Two of these, one craft's worth, run lengthwise in a quadcopter's backbone, between a floor plate and the plates above it, whose undersides are 21.5 mm higher. Lengths are from the spar's middle. From 117 mm outward a further plate, 1.5 mm thick, lies on the floor under each end. Vertical M2 studs pass through at ±125 and ±139 mm and clamp the whole stack. The arms begin at ±146.5 mm. Measured from the line of the studs, battery-strap slots come within 3.3 mm on one side and electronics within 9.7 mm on the other. A 30 g landing bends each spar with up to 10.5 N m. The craft flies indoors, and every gram counts.

Height resists the bending, and the plates above and below fix it at 21.5 mm. What remains is width and material. A 6 mm wide spar centred on the studs stays 0.3 mm clear of the strap slots. Its section modulus is 6 x 21.5² / 6 = 462 mm³, so 10.5 N m gives 23 MPa. Cedar bears about twice that along the grain and is very light, so I rout the spar from a planed board with the grain lengthwise.

It is 290 mm long, which leaves 1.5 mm to the arms. The underside steps up by 1.5 mm from ±115 mm outward, to sit on the extra plates. The step is a 3 mm long ramp, so there is no sharp inner corner to start a split. The 2.2 mm stud holes are drilled in a jig, since only 1.9 mm of wood stands on either side of them.

CAD program (CadQuery, mm):

```python
"""Keel spar. Lies on its side, with Y up from the floor plate."""

import cadquery as cq

SIDES = (-1, 1)
PLATE = 1.5
ARM_H = 20
M2_HOLE = 2.2
SPAR_W = 6
SPAR_H = PLATE + ARM_H
SPAR_HALF = 145
REBATE_FROM, REBATE_RUN = 115, 3  # over the lower end plates
KEEL_STUD_XS = (125, 139)

half = [(REBATE_FROM - REBATE_RUN, 0), (REBATE_FROM, PLATE), (SPAR_HALF, PLATE), (SPAR_HALF, SPAR_H)]
spar = (
    cq.Workplane("XY")
    .polyline(half + [(-x, y) for x, y in reversed(half)])
    .close()
    .extrude(SPAR_W)
)
stud_holes = (
    cq.Workplane("XZ")
    .pushPoints([(end * x, SPAR_W / 2) for x in KEEL_STUD_XS for end in SIDES])
    .circle(M2_HOLE / 2)
    .extrude(-SPAR_H)
)

result = spar.cut(stud_holes)
```
